This is the last gear in a sweeping brush's drive, two to a robot vacuum and 200,000 a year. Sizes run outward from the inner face of the gearbox's cover. A 10-tooth pinion drives it from 10 mm away; it has 20 degree teeth of module 0.5, shifted by +0.4, and covers -4.7 to -0.7. The step is 3:1. A fixed face stands at -4.4, and a fixed 2 mm pin on the gear's axis ends at 2.6. The cover has a rim round the half of the wheel away from the pinion, 15.7 across inside, from -1 to 0, and a plain bore of 7.2 from 0 to 3.8, then comes a felt ring with a bore of 6.6, to 4.8. The brush's hub starts at 5, with a square socket of 5.1, 6 deep, and is held by a 2.2 mm tapping screw from outside. The output runs at 125 rpm with 11 mN m, and 50 when stalled. Hair and grit are about.

Toothed wheel, shaft and coupling are one acetal moulding: it runs in a plain bore, and nothing can work loose between them.

The wheel has 30 teeth, shifted in by 0.4 to suit the pinion, and is 2.7 thick. At stall its teeth carry 50 / 7.5 = 6.7 N. Its tips, 15.8 across, overlap the cover's rim by 0.05 round the half away from the pinion, so the wheel has to stay inward of the rim. At 3 thick its outer face would meet the rim after 0.2 of float, just when the collar lands, and the teeth could rub there. At 2.7 that face lies at -1.5, and 1.5 - 1 - 0.2 = 0.3 is left when the collar has landed.

Inward thrust, as from bristles pressed on the floor, goes through the wheel's inner face to the fixed face at -4.4, 0.2 away. A collar 9 across stops 0.2 short of the cover and takes the outward thrust. From there a journal of about 7 runs through the bore and on through the felt, which is smaller and so wipes it. At the inner end a bore of 2.1 runs on the fixed pin, so the gear is held at two places along its length.

The journal ends at 5, where the hub rests on its shoulder. A 5 mm square, 6 long, takes the torque, so the screw only has to hold the hub on. It forms its thread in a pilot of 1.75.

CAD program (build123d, mm):

```python
"""Brush gear. The brush drive's output: wheel, journal and square in one.

z runs outward from the wheel's inner face, which lies at -4.2 from the cover's inner face.
"""

import math
from build123d import *

DRAFT = 0.6  # degrees
LEAN = math.tan(math.radians(DRAFT))
LEAD = 0.3  # lead-in chamfer
SMALL_PILOT = 1.75
PIN_LONG = 14
MODULE = 0.5
WHEEL_TEETH = 30
SHIFT = 0.4
BACKLASH = 0.16
WHEEL_TIP = 7.9
WHEEL_ROOT = 6.67
GEAR_FACE = 3
BRUSH_GEAR_FACE = GEAR_FACE - 0.3  # keeps the teeth 0.3 off the cover's rim when the collar lands
GEAR_STEP = 3.5
GEAR_BORE = 2.1
END_FLOAT = 0.2
FIRST_GEAR = 3.2
GEAR_Z = [FIRST_GEAR + k * GEAR_STEP for k in range(4)]
DRIVE_PINS = (1, 1.2, 3)
DRIVE_SPLIT = 14.4
DRIVE_Z = 31.4
JOURNAL_D = 7
SQUARE = 5
SQUARE_DEEP = 6
HUB_TOP = 12
CUT = Mode.SUBTRACT
AXIS = [(0, 0)]


def oblong(x0, x1, y0, y1, r=0):
    with BuildSketch() as outline:
        with Locations(((x0 + x1) / 2, (y0 + y1) / 2)):
            RectangleRounded(abs(x1 - x0), abs(y1 - y0), r) if r else Rectangle(abs(x1 - x0), abs(y1 - y0))
    return outline.sketch


def around(x, y, long, wide, r=0):
    return oblong(x - long / 2, x + long / 2, y - wide / 2, y + wide / 2, r)


def pad(outline, z0, z1, mode=Mode.ADD, draft=DRAFT, at=Location()):
    """Extrudes an outline from z0 to z1, narrowing toward z1."""
    solids = []
    for face in outline.faces():
        face = face if face.normal_at().Z > 0 else -face
        solid = Solid.extrude_taper(face, (0, 0, abs(z1 - z0)), draft) if draft else Solid.extrude(face, (0, 0, abs(z1 - z0)))
        solids.append((solid if z1 > z0 else solid.mirror(Plane.XY)).moved(at * Pos(0, 0, z0)))
    add(solids, mode=mode)


def turn(points, spots=AXIS, mode=Mode.ADD, at=Location()):
    """Revolves a profile of (r, z) about an upright axis at each spot; a third number rounds that corner."""
    profile = Face(Wire.make_polygon([(r, 0, z) for r, z, *_ in points]))
    for r, z, radius in (point for point in points if len(point) == 3):
        profile = profile.fillet_2d(radius, [profile.vertices().sort_by_distance((r, 0, z))[0]])
    solid = Solid.revolve(profile, 360, Axis.Z)
    add([solid.moved(at * Pos(x, y)) for x, y in spots], mode=mode)


def post(spots, d, z0, z1, mode=Mode.ADD, lean=LEAN, at=Location()):
    """A drafted boss, or a cored recess, from its root at z0 to diameter d at z1."""
    turn([(0, z0), (d / 2 + lean * abs(z1 - z0), z0), (d / 2, z1), (0, z1)], spots, mode, at)


def hole(spots, d, z0, z1, lead=LEAD, at=Location()):
    """A pin hole from its mouth at z0, which has a lead-in, to z1."""
    mouth = [(d / 2 + lead, z0), (d / 2, z0 + math.copysign(lead, z1 - z0))] if lead else [(d / 2, z0)]
    turn([(0, z0), *mouth, (d / 2, z1), (0, z1)], spots, CUT, at)


def pilot(spots, d, z0, z1):
    """A drafted hole for a tapping screw, d across at 3 from its mouth."""
    way = math.copysign(1, z1 - z0)
    r = lambda deep: d / 2 - (deep - 3) * LEAN
    turn([(0, z0), (r(LEAD) + LEAD, z0), (r(LEAD), z0 + way * LEAD), (r(abs(z1 - z0)), z1), (0, z1)], spots, CUT)


def teeth(count, shift, tip, root, start):
    pitch, pressure = MODULE * count / 2, math.radians(20)
    base, foot = pitch * math.cos(pressure), root + MODULE / 4
    thick = MODULE * (math.pi / 2 + 2 * shift * math.tan(pressure)) - BACKLASH / 2
    involute = lambda r: math.tan(math.acos(base / r)) - math.acos(base / r)
    half = lambda r: thick / 2 / pitch + involute(pitch) - involute(r)
    point = lambda r, angle: (r * math.cos(angle), r * math.sin(angle))
    step, flank = 2 * math.pi / count, (base, (base + tip) / 2, tip)
    with BuildSketch() as outline:
        with BuildLine():
            for k in range(count):
                middle = (k + start) * step
                ThreePointArc(*[point(r, middle - half(r)) for r in flank])
                Line(point(tip, middle - half(tip)), point(tip, middle + half(tip)))
                ThreePointArc(*[point(r, middle + half(r)) for r in flank[::-1]])
                gap = (middle + half(base), middle + step - half(base))
                ThreePointArc(point(foot, gap[0]), point(root, middle + step / 2), point(foot, gap[1]))
                for angle in gap:
                    Line(point(foot, angle), point(base, angle))
        make_face()
    return outline.sketch


def wheel_teeth():
    return teeth(WHEEL_TEETH, -SHIFT, WHEEL_TIP, WHEEL_ROOT, 0.5)


shoulder = DRIVE_Z - HUB_TOP - GEAR_Z[2]
thrust = DRIVE_SPLIT - END_FLOAT - GEAR_Z[2]
with BuildPart() as gear:
    extrude(wheel_teeth(), BRUSH_GEAR_FACE)
    post(AXIS, JOURNAL_D + 2, BRUSH_GEAR_FACE, thrust)
    post(AXIS, JOURNAL_D - 0.1, thrust, shoulder)
    pad(around(0, 0, SQUARE, SQUARE, 0.6), shoulder, shoulder + SQUARE_DEEP)
    pilot(AXIS, SMALL_PILOT, shoulder + SQUARE_DEEP, 0)
    hole(AXIS, GEAR_BORE, 0, DRIVE_PINS[2] + PIN_LONG + 0.6 - GEAR_Z[2])

result = gear.part
```
